All positions are measured from the motor's flange face, along the common axis.

- Job: carries the torque of a robot's elbow motor across the forearm to its reducer.
- Motor shaft: 22 mm across, free from 4 to 36 mm, with a key 6 mm wide that stands 2.4 mm proud from 7 to 34 mm.
- Reducer input: blind bore of 22 mm from 73 to 103.3 mm, with a keyway 6 mm wide and 2.8 mm deep.
- Obstacle: a turning tube, 38 mm across, crosses at right angles at 55 mm. Its axis lies 35 mm above this one. Keep at least 1 mm clear.
- Torque: 4.8 N m rated, 15 N m peak, both ways, up to 4,500 rpm.
- It is fitted to the motor first and then slides into the reducer with it.
- 100 a year.

A socket must go over the motor shaft, but the crossing tube leaves only 35 - 19 = 16 mm of radius at 55 mm. A socket of 34 mm, radius 17, would hit it there. So the socket ends at 46 mm, where it passes the tube by 1.3 mm, and the shaft goes on at 22 mm, 5 mm clear.

It is turned from 42CrMo4, quenched and tempered. At the key seat, taken as 18.5 mm round, 15 N m gives about 12 MPa, so stress does not set the size.

The motor's key lies in a slot milled right through the socket wall and open at the end, which needs no broaching. An M4 set screw, square to the key, holds the shaft on the motor.

At the far end a seat 20 mm long and 3.5 mm deep takes a 6 mm key. The shaft stops at 103 mm, 0.3 short of the bore's floor, so it cannot push on the reducer.

The part in CadQuery (millimetres):

```python
"""A3 shaft."""

import cadquery as cq

LEAD = 0.5  # lead-in chamfer
SNUG = 0.01
LARGE_SHAFT = 22
LARGE_REACH = 36
LARGE_KEY = 6
SHAFT_SHOULDER = 4
LIGHT_MOTOR = 50
PINION_SCREW = 16
A3_SEAT = -62  # in the forearm's frame
A3_MOTOR = 55
A3_SHAFT_END = A3_MOTOR - A3_SEAT - LIGHT_MOTOR + LARGE_REACH
A3_KEY = A3_SHAFT_END - 14

hub_r = 34 / 2
shaft_r = (LARGE_SHAFT - SNUG) / 2
bore_r = LARGE_SHAFT / 2
bore_end = LARGE_REACH + 1

profile = [
    (hub_r - LEAD, SHAFT_SHOULDER),
    (hub_r, SHAFT_SHOULDER + LEAD),
    (hub_r, 46 - LEAD),
    (hub_r - LEAD, 46),
    (shaft_r, 46),
    (shaft_r, A3_SHAFT_END - LEAD),
    (shaft_r - LEAD, A3_SHAFT_END),
    (0, A3_SHAFT_END),
    (0, LARGE_REACH + 7),
    (20 / 2, bore_end),
    (bore_r, bore_end),
    (bore_r, SHAFT_SHOULDER + LEAD),
    (bore_r + LEAD, SHAFT_SHOULDER),
]

# key seat
key_seat = (
    cq.Workplane("YZ", origin=(bore_r - 3.5, 0, A3_KEY))
    .slot2D(20, LARGE_KEY, 90)
    .extrude(3.5 + 0.1)
)

# motor key slot
motor_key_slot = (
    cq.Workplane("YZ", origin=(hub_r - 7, 0, 15))
    .slot2D(34 + LARGE_KEY, LARGE_KEY, 90)
    .extrude(7 + 0.1)
)

# set screws, square to the key
set_screw_depth = hub_r - bore_r + 1
set_screw = (
    cq.Workplane("XZ", origin=(0, -hub_r + set_screw_depth, PINION_SCREW))
    .circle(4 / 2)
    .extrude(set_screw_depth)
)

result = (
    cq.Workplane("XZ")
    .polyline(profile)
    .close()
    .revolve(360, (0, 0, 0), (0, 1, 0))
    .cut(key_seat)
    .cut(motor_key_slot)
    .cut(set_screw)
)
```
